Design the lower plate of a vertical air slide: it joins the piston rod to two guide shafts and carries the tool. Datum is the rod's axis, forward positive.

- Rod: 8 mm, with an M5 end 14.5 mm long; nothing may stand below the tool face.
- Shafts: 16 mm, ground to h6, at 24 forward, 16 to each side, with M6 threads 18 mm deep in their ends.
- Two upright pins with 5.03 mm shanks, 10 mm long, and 6 mm bodies: the stop's at 11 back, 15.5 left; the damper's at 39.5 forward, on the centreline, its shoulder 4 mm lower.
- Tool below: M6 at 38 forward, 24 left; at 10 back, 24 right; and at 14 forward, 24 to each side; with 9 mm centring sleeves reaching 2 mm into the first two.

The payload is 7 kg. The stop pin is pressed down with up to 353 N, and the shafts can put up to 17 Nm of tilt into their joints. A fixed face stands 18 mm behind the rod. 300 a year.

Everything here depends on hole positions, so the plate is a plain 67 × 60 × 15 mm block of 6061, milled, with its shaft seats and pin holes bored from above in one set-up, and the tool's sleeve seats from below in a second, lined up on the shaft seats. Its back edge stays 1 mm off the fixed face.

The shafts are pressed into seats 15.98 mm wide and 7 mm deep. That depth lets the seats take the tilting moment, with countersunk M6 screws from below only holding the shafts in. The rod's nut sits in a 14 mm bore, 9 mm deep. That leaves a 6 mm floor under the rod's shoulder, and the rod's tip ends 0.5 mm inside the tool face.

Both pin holes are 5 mm; the damper's has a 6.5 mm pocket, 4 mm deep, so one pin length serves both heights. The four M6 threads run right through, with 2.1 mm deep sleeve seats. Below there are also two M5 and two dowel holes, and the front edge has M6, M5 and dowel holes. The tool's M6 behind the left M6 there begins 9 mm from the edge, and a hole drilled 10.5 mm deep, for 8.5 mm of tapped thread, would break 1.5 mm into it. So both M6 holes in the edge are milled 8 mm deep with a flat bottom, which leaves 1 mm of wall, and their threads are milled 7 mm deep, since a tap needs more room below. Past the sleeve seats 4.9 mm of thread is left, about 60 mm² in shear: at 200 MPa it strips at 12 kN, and an M6 screw set to 9 Nm pulls about 7.5 kN. The plate is black anodised.

The part in CadQuery (millimetres):

```python
"""Tool plate. x = 0 is the fixed face, 18 mm behind the rod's axis, and forward is -x; +y is to the right; z = 0 is the tool face."""

import cadquery as cq

PITCH = {5: 0.8, 6: 1}
CLEAR = {5: 5.5, 6: 6.5}
SUNK_HEAD = {6: 13.44}  # ISO 10642
RUN_OUT = 2  # pitches of drilled hole under a thread
MOUTH = 0.3  # chamfer at a tapped or reamed hole
EDGE = 0.4  # broken edges
CORNER = 0.5  # upright corners of plates
GRID = 48
SEAT_D, SEAT_DEPTH = 9, 2.1  # K7 seat of a centring sleeve
WIDTH = 60  # of the plate, from side to side
PLATE_T = 15
V_PISTON_X = -18
V_SHAFT_X = -42
V_SHAFT_Y = 16
UP_DAMPER, UP_STOP = (-57.5, 0), (-7, -15.5)  # the damper's pin and the stop's pin
V_PLATE_X = (-68, -1)
V_SEAT_D = 15.98
V_SEAT_L = 7
PUSH_HOLE_D = 5
PUSH_SINK, PUSH_SINK_D = 4, 6.5  # pocket that sets the damper's pin lower
NUT_BORE_D, NUT_BORE_L = 14, 9
V_SCREW_SINK = 0.2  # keeps the shafts' screws under the tool face
TOOL_X = -32
TOOL_HOLES = [*[(TOOL_X + side * GRID / 2, side * GRID / 2) for side in (-1, 1)], *[(TOOL_X, side * GRID / 2) for side in (-1, 1)]]  # the grid's diagonal takes the sleeves
TOOL_ROW_X, TOOL_M5_Y, TOOL_DOWEL_Y, TOOL_DOWEL_D, TOOL_DOWEL_L = -55.5, 15, 9, 4, 3.1
TOOL_SIDE_M6_L, TOOL_SIDE_M5_L = 7, 7
TOOL_SIDE_M6_HOLE_L = 8  # flat-bottomed, with a milled thread: the tool's M6 behind the left one begins at 9
SIDES = (-1, 1)

V_SHAFTS = [(V_SHAFT_X, side * V_SHAFT_Y) for side in SIDES]

# Faces to drill from; local axes are (x, y), (y, x) and (z, y)
TOP = cq.Workplane("XY", origin=(0, 0, PLATE_T))
TOOL_FACE = cq.Workplane("YX")
FRONT = cq.Workplane("ZY", origin=(V_PLATE_X[0], 0, PLATE_T / 2))

plate = (
    cq.Workplane("XY", origin=(V_PLATE_X[0], 0, 0))
    .box(V_PLATE_X[1] - V_PLATE_X[0], WIDTH, PLATE_T, centered=(False, True, False))
    .edges("|Z")
    .fillet(CORNER)
    .faces("<Z or >Z")
    .edges()
    .chamfer(EDGE)
)

# Shaft seats and pin holes
plate = (
    plate.copyWorkplane(TOP)
    .pushPoints(V_SHAFTS)
    .cskHole(CLEAR[6], CLEAR[6] + 2 * MOUTH, 90)
    .pushPoints(V_SHAFTS)
    .cskHole(V_SEAT_D, V_SEAT_D + 2 * MOUTH, 90, V_SEAT_L)
    .pushPoints([UP_DAMPER, UP_STOP])
    .cskHole(PUSH_HOLE_D, PUSH_HOLE_D + 2 * MOUTH, 90)
    .pushPoints([UP_DAMPER])
    .cskHole(PUSH_SINK_D, PUSH_SINK_D + 2 * MOUTH, 90, PUSH_SINK)
)

# Screws, piston nut and the tool's holes
plate = (
    plate.copyWorkplane(TOOL_FACE)
    .pushPoints([(y, x) for x, y in V_SHAFTS])
    .cskHole(CLEAR[6], SUNK_HEAD[6] + 2 * V_SCREW_SINK, 90)
    .pushPoints([(0, V_PISTON_X)])
    .cboreHole(CLEAR[5], NUT_BORE_D, NUT_BORE_L)
    .pushPoints([(y, x) for x, y in TOOL_HOLES])
    .hole(6)
    .pushPoints([(y, x) for x, y in TOOL_HOLES])
    .cskHole(SEAT_D, SEAT_D + 2 * MOUTH, 90, SEAT_DEPTH)
    .pushPoints([(side * TOOL_M5_Y, TOOL_ROW_X) for side in SIDES])
    .cskHole(5, 5 + 2 * MOUTH, 90)
    .pushPoints([(side * TOOL_DOWEL_Y, TOOL_ROW_X) for side in SIDES])
    .hole(TOOL_DOWEL_D, TOOL_DOWEL_L)
)

# Holes in the front face
side_m6 = [(0, side * GRID / 2) for side in SIDES]
side_m5 = [(0, side * TOOL_M5_Y) for side in SIDES]
plate = (
    plate.copyWorkplane(FRONT)
    .pushPoints(side_m6)
    .hole(6, TOOL_SIDE_M6_L)
    .pushPoints(side_m6)
    .hole(6 - PITCH[6], TOOL_SIDE_M6_HOLE_L)
    .pushPoints(side_m6)
    .cskHole(SEAT_D, SEAT_D + 2 * MOUTH, 90, SEAT_DEPTH)
    .pushPoints(side_m5)
    .cskHole(5, 5 + 2 * MOUTH, 90, TOOL_SIDE_M5_L)
    .pushPoints(side_m5)
    .hole(5 - PITCH[5], TOOL_SIDE_M5_L + RUN_OUT * PITCH[5])
    .pushPoints([(0, side * TOOL_DOWEL_Y) for side in SIDES])
    .hole(TOOL_DOWEL_D, TOOL_DOWEL_L)
)

result = plate
```
